The front edge of a sheet-aluminium cover must be held down without screws. Three of these, fixed to the cover's underside, catch a beam under the deck.

Measure from the cover's underside and the beam's rear face, with the cover closed. The beam's lower edge is 27.6 mm down. Its upright leg is 2 mm thick, with free space ahead of it below that edge. Motors start 41 mm down.

The cover goes on from behind. Screws at its tail then pull it forward and down at 45°. Around the opening lies a foam seal 2.4 mm thick that must end at 1.6 mm, and the cover should slide on before it starts to squeeze. The load is the foam's push plus jolts on a cover of about 0.4 kg. Coated and outdoors. 300 a year.

The tail screws move the cover forward, and the seal needs it to move down, so the hook's toe is a ramp. At 30° it draws the cover down 0.58 mm for each millimetre forward. The seal's last 0.8 mm takes 1.4 mm of travel; before that the cover slides on freely. When the screws come out, the foam pushes it off again.

The upright leg stands 3 mm behind the beam, so the beam never stops the cover before the ramp has done its work. The toe runs 10 mm forward from the leg, 7 mm of it past the beam's rear face. Its tip ends about 33 mm down, clear of the motors.

The hook is 30 mm wide, with a 16 mm flange to spot-weld to the cover. It is 2 mm 5052-H32, laser-cut and folded twice: loads are small, and it must weld to an aluminium cover.

CAD program (build123d, mm):

```python
"""Cover hook. Its toe is a ramp under the deck beam: the cover's screws draw it home over the last 1.4 mm, and the gasket pushes it out again.
z = 0 is the cover's underside; y = 0 is the leg's front face, 3 mm behind the beam's rear face, and -y points forward."""

from math import radians, tan
from build123d import *

ALU, ALU_BEND = 2, 2
GASKET_SQUEEZED = 1.6
BEAM_H = 24
HOOK_W = 30
HOOK_FLANGE = 14
HOOK_PLAY = 3
HOOK_TOE = 10
HOOK_RAMP = 30


def offset_line(line, t):
    """The polyline moved t to its left, with mitred corners."""
    ways = [(Vector(b) - Vector(a)).normalized() for a, b in zip(line, line[1:])]
    lefts = [Vector(-w.Y, w.X) for w in (ways[0], *ways, ways[-1])]
    return [tuple(Vector(p) + (a + b) * (t / (1 + a.dot(b))))[:2] for p, a, b in zip(line, lefts, lefts[1:])]


def outline(points, radii=()):
    """A polygon; radii rounds the corners that it lists as (point, radius)."""
    area = sum(a[0] * b[1] - a[1] * b[0] for a, b in zip(points, [*points[1:], points[0]]))
    with BuildSketch() as sketch:
        Polygon(*(points if area > 0 else points[::-1]), align=None)
        for corner, radius in radii:
            fillet(sketch.vertices().sort_by_distance(corner)[0], radius)
    return sketch.sketch


def folded(line, t, r):
    """Section of a sheet that lies t to the left of a polyline (negative: to the right), bent at r inside."""
    other, radii = offset_line(line, t), []
    for a, b, c, twin in zip(line, line[1:], line[2:], other[1:]):
        hollow_side = (Vector(b) - Vector(a)).cross(Vector(c) - Vector(b)).Z * t > 0
        radii += [(b, r + abs(t) * hollow_side), (twin, r + abs(t) * (not hollow_side))]
    return outline(line + other[::-1], radii)


slope = tan(radians(HOOK_RAMP))
knee = HOOK_PLAY * slope - (GASKET_SQUEEZED + ALU + BEAM_H)
with BuildPart() as hook:
    extrude(Plane.YZ * folded([(ALU + HOOK_FLANGE, 0), (0, 0), (0, knee), (-HOOK_TOE, knee - HOOK_TOE * slope)], ALU, ALU_BEND), amount=HOOK_W / 2, both=True)

result = hook.part
```
